A robotic mower rests its nose on two free-swivelling casters. Design the fork that joins wheel and swivel spindle; 30,000 are needed a year.

Datum: the spindle's upright axis, heights from the ground.

- Spindle: steel, 8.005 mm, entered from below, with a head 13 mm across. It must turn with the fork.
- The fork carries the inner ring of a ball bearing whose lower face is at 92 mm. It must not touch the outer ring or the 28 mm socket round it.
- Wheel: 76 mm across, hub 30.4 mm long, on a 6 mm axle at 38 mm height.
- The wheel must trail by itself, whichever way the mower turns.
- Fork and wheel swing within a radius of 66 mm; apart from the part that meets the bearing, everything stays below the chassis floor at 87.5 mm.
- Worst load: 130 N upward on one wheel, when the mower is set down on a corner.
- Wet grass, grit, sun.

The swing room settles the trail. With a 38 mm wheel radius, 66 mm leaves at most 28 mm, and I use 26 mm.

At 130 N that trail puts 3.4 Nm into the bridge over the wheel, half from each leg. In a bridge 3.5 mm thick and about 31 mm wide, 1.7 Nm of twist gives roughly 15 MPa. PA6-GF30 carries that and stays tough when wet, and moulding suits the volume.

The legs are 31 mm apart at the top and widen downward by the draft, so the hub runs free. At the axle they are still 3.1 mm thick, and 65 N on a 6 mm pin presses with 3.5 MPa.

A column 15 mm across rises from the bridge. Its last millimetre steps down to 12 mm, so it bears on the bearing's inner ring only. Its bore is 0.09 mm smaller than the spindle, which is pressed in and turns with the fork.

The mould parts in the fork's middle plane, with one slide between the legs.

The model, in build123d:

```python
"""Caster fork."""

import math
from build123d import *

DRAFT, CORE_DRAFT = 0.7, 0.55
CASTER_TRAIL = 26
CASTER_R = 38
CASTER_SOCKET_Z, FORK_TOP, FORK_IN, FORK_OUT = 92, 84, 15.5, 19
SPINDLE_D = 8.005
AXLE_D = 6


def slope(angle):
    return math.tan(math.radians(angle))


def outline(corners, grow=0.0, z=0.0):
    """A closed wire round corners (x, y, radius), anticlockwise, grown outward."""
    points, turns = [Vector(c[0], c[1], z) for c in corners], []
    for k, p in enumerate(points):
        u, v = (p - points[k - 1]).normalized(), (points[(k + 1) % len(points)] - p).normalized()
        half, way = math.acos(min(u.dot(v), 1)) / 2, math.copysign(1, u.cross(v).Z)
        out = Vector(u.Y + v.Y, -u.X - v.X).normalized()
        p += out * grow / math.cos(half)
        r = max(corners[k][2] + way * grow, 0.3) if corners[k][2] else 0
        turns.append((p - u * r * math.tan(half), p - out * way * r * (1 / math.cos(half) - 1), p + v * r * math.tan(half)))
    edges = []
    for k, turn in enumerate(turns):
        if corners[k][2]:
            edges.append(Edge.make_three_point_arc(*turn))
        edges.append(Edge.make_line(turn[2], turns[(k + 1) % len(turns)][0]))
    return Wire(edges)


def oblong(length, width, r=0.0, at=(0, 0)):
    return [(at[0] + a * length / 2, at[1] + b * width / 2, r) for a, b in ((1, -1), (1, 1), (-1, 1), (-1, -1))]


def slab(corners, z0, z1, grow=0.0, draft=DRAFT, edge=0.0):
    """An outline at z0, drawn to z1 and narrowing by the draft; edge rounds its far end."""
    solid = Solid.make_loft([outline(corners, grow, z0), outline(corners, grow - abs(z1 - z0) * slope(draft), z1)], ruled=True)
    return solid.fillet(edge, solid.edges().group_by(Axis.Z)[-1 if z1 > z0 else 0]) if edge else solid


def peg(at, d, z0, z1, draft=DRAFT):
    """A round boss or core pin, d across at z0 and narrowing toward z1; a negative draft widens it."""
    base, length = Plane((at[0], at[1], z0), z_dir=(0, 0, z1 - z0)), abs(z1 - z0)
    return Solid.make_cone(d / 2, d / 2 - length * slope(draft), length, base) if draft else Solid.make_cylinder(d / 2, length, base)


def hole(at, d, z0, z1):
    return peg(at, d, z0, z1, 0)


def cut(*solids):
    add(list(solids), mode=Mode.SUBTRACT)


def fork_gap(z):
    return slab(oblong(2 * FORK_IN, 100, 0, (0, 10)), FORK_TOP - 3.5, z, 0, -CORE_DRAFT)


side = [(-13, FORK_TOP, 0), (-13, 70, 10), (CASTER_TRAIL - 3, CASTER_R - 17, 9), (CASTER_TRAIL + 14, CASTER_R - 2, 9), (17, FORK_TOP, 0)]
with BuildPart() as fork:
    add([Plane.YZ.location * slab(side, 0, way * FORK_OUT, 0, DRAFT, 1.5) for way in (1, -1)])
    add([hole((0, 0), 15, FORK_TOP - 1, CASTER_SOCKET_Z - 1), hole((0, 0), 12, FORK_TOP, CASTER_SOCKET_Z)])
    cut(fork_gap(10), hole((0, 0), SPINDLE_D - 0.09, 70, CASTER_SOCKET_Z))
    cut(Plane.YZ.location * hole((CASTER_TRAIL, CASTER_R), AXLE_D + 0.1, -FORK_OUT, FORK_OUT))

result = fork.part
```
